Two diagonals stiffen a roller's drawbar, where a 25 mm square tongue stands at right angles on the middle of a 30 mm high strip. Take as datum the corner between the tongue's side and the strip's front face. Along the strip, a bolt head 15 mm across its corners is centred 237.5 mm out and must stay free. Along the tongue, other parts begin 345 mm out. The diagonal should support the strip close to that bolt. A kerb jerk puts up to 2.1 kN through it, in tension when towing or compression when stopping, and it also takes side force in corners. It stands outdoors. 4,000 a year.

All the forces lie in the drawbar's plane, so a flat bar lying in that plane is enough. I use 35 x 5 mm S235, sawn at 45° at both ends.

Its long edge is 311 mm and spans 220 mm along both the strip and the tongue. That ends 10 mm short of the bolt head, which leaves room for the weld. Each mitred end is 49 mm long, a good length of weld for the load.

In tension, 2.1 kN over 175 mm² is only 12 MPa. Compression matters more, because the bar is thin. With a mean length of 276 mm and pinned ends it would buckle at about 9.9 kN, more than four times the load.

CAD program (CadQuery, mm):

```python
"""Brace. The long edge lies on the x axis."""

import cadquery as cq
from math import hypot, radians, tan

FLAT_T = 5
BRACE_W, BRACE_LEG, MITRE = 35, 220, 45  # its outer edge spans the same leg along strip and tongue
BRACE_L = hypot(BRACE_LEG, BRACE_LEG)

inset = BRACE_W / tan(radians(MITRE))

brace = (
    cq.Workplane("XY")
    .polyline([
        (-BRACE_L / 2, 0),
        (BRACE_L / 2, 0),
        (BRACE_L / 2 - inset, BRACE_W),
        (-BRACE_L / 2 + inset, BRACE_W),
    ])
    .close()
    .extrude(FLAT_T)
)

result = brace
```
